The squeegee of a floor scrubber rises and falls on parallel arms, so that its blades keep their angle to the floor. This is one of the two upper arms, which move as a pair.

Datum: the front pivot.
- Rear pivot: 150 mm behind, level with the front one when the squeegee is down.
- Both pivots: 12 mm pins, in plain plastic bushes of 14 mm outside diameter that are pressed into the arm.
- A 16 mm round bar joins the pair at mid-length, from inner face to inner face.
- Another arm runs parallel, 40 mm below in the same plane, and is 26 mm deep. Both swing up 24°.
- Coil springs pass 47 mm outside.
- Load: 1,230 N of push or pull along the arm if the squeegee's lower steel edge catches.
- Wet, gritty, alkaline.
- 1,000 a year.

Two pivots on a straight line need only a flat link with round ends. It is laser cut from S235 and coated, and the bush seats are finished on a drill jig, because a press fit wants a truer hole than the laser leaves.

The bushes decide the thickness. At 6 mm, 1,230 N presses on 12 × 6 mm with 17 MPa, which a plastic bush stands for a rare knock. The steel itself is hardly loaded: beside the hole (26 − 14) × 6 = 72 mm² remain, so again 17 MPa.

The link is 26 mm deep, which leaves 6 mm of steel round each 14 mm hole. At full lift the two arms' centre lines close from 40 to 40 × cos 24° = 36.5 mm, and 10 mm still separate them.

The middle stays plain, so that the round bar can be welded to the inner face. The shape is symmetrical, so one part serves left and right.

CAD program (FreeCAD, mm):

```python
"""Upper arm."""

import FreeCAD as App
import Part
from FreeCAD import Vector

PLATE_T = 6
PIN_D = 12
ARM_Y = (-245, -95)
ARM_W = 26


def holes(plate, points, diameter):
    """Holes through the plate."""
    pins = [Part.makeCylinder(diameter / 2, PLATE_T, Vector(x, y, 0)) for x, y in points]
    return plate.cut(pins)


ARM_LONG = ARM_Y[1] - ARM_Y[0]

r = ARM_W / 2
outline = Part.Wire([
    Part.LineSegment(Vector(-ARM_LONG, -r, 0), Vector(0, -r, 0)).toShape(),
    Part.Arc(Vector(0, -r, 0), Vector(r, 0, 0), Vector(0, r, 0)).toShape(),
    Part.LineSegment(Vector(0, r, 0), Vector(-ARM_LONG, r, 0)).toShape(),
    Part.Arc(Vector(-ARM_LONG, r, 0), Vector(-ARM_LONG - r, 0, 0), Vector(-ARM_LONG, -r, 0)).toShape(),
])
link = Part.Face(outline).extrude(Vector(0, 0, PLATE_T))
link = holes(link, [(0, 0), (-ARM_LONG, 0)], PIN_D + 2)

result = link
Part.show(result)
```
